- Function: combs hair off a fine pad on the neighbouring roller, then carries it into a chamber behind the two rollers as its own roller turns inward.
- Datum: own roller's axis, angles from the front, positive toward the neighbour; mm.
- Own roller: rim radius 13.7, 84 long, moulded to suit and able to be recessed to 12.5. The folded end of its own pad occupies the surface up to about 13°.
- Neighbour: axis 28.5 away; pad radius 14.5 and 80 long. Overlap wanted: 0.5.
- At rest the neighbour lies at 90°. The roller swings inward by 160° and may come to rest up to 25° short.
- At full swing a fixed housing lip starts at 99°, radius 14.36. The cloth must not reach it.
- Drag at the contact: about 0.3 N.
- Two in each brush, 400,000 a year.

To pull hair out of fine pile, this cloth is coarser: slanted nylon pile, 2 mm thick, leaning toward the chamber. Seated at 12.5 mm it reaches 14.5 mm, which gives the 0.5 mm overlap.

It runs from 21° to 95°. The rear edge covers the contact at 90° and still stops 4° short of the housing lip at full swing. The front edge keeps cloth at the contact until the roller has turned 90 − 21 = 69° inward. A roller that rests 25° short therefore still strips, and an inward turn sweeps hair along for most of that arc.

Its 80 mm length matches the pad it cleans. The two front corners are cut off by 3.2 x 6 mm.

The outline is simple, so it is cut on a steel-rule die, with the pile the same way on every blank, then curved and glued in.

The part in OpenSCAD (millimetres):

```openscad
// Stripper. Coarse pile, leaning toward the chamber.

$fn = 96;

PILE_R = 14.5;
CLOTH_L = 80;
STRIPPER_T = 2;
STRIPPER_ARC = [21, 95];  // its rear edge swings to just short of the wiper lip
STRIPPER_CUT = [3.2, 6];

module cloth(thickness, arc) {
    rotate_extrude(angle = arc[1] - arc[0])
        translate([PILE_R - thickness, -CLOTH_L / 2])
            square([thickness, CLOTH_L]);
}

// sloping cut across a corner of the front edge, run out past the cloth on both sides
module corner() {
    cut_w = STRIPPER_CUT[0];
    cut_l = STRIPPER_CUT[1];
    rotate([90, 0, 90])
        linear_extrude(PILE_R + 1)
            polygon([
                [-cut_w, CLOTH_L / 2 - 2 * cut_l],
                [2 * cut_w, CLOTH_L / 2 + cut_l],
                [-cut_w, CLOTH_L / 2 + cut_l],
            ]);
}

module stripper() {
    rotate([0, 0, STRIPPER_ARC[0] - 90])
        difference() {
            cloth(STRIPPER_T, STRIPPER_ARC);
            corner();
            mirror([0, 0, 1]) corner();
        }
}

stripper();
```
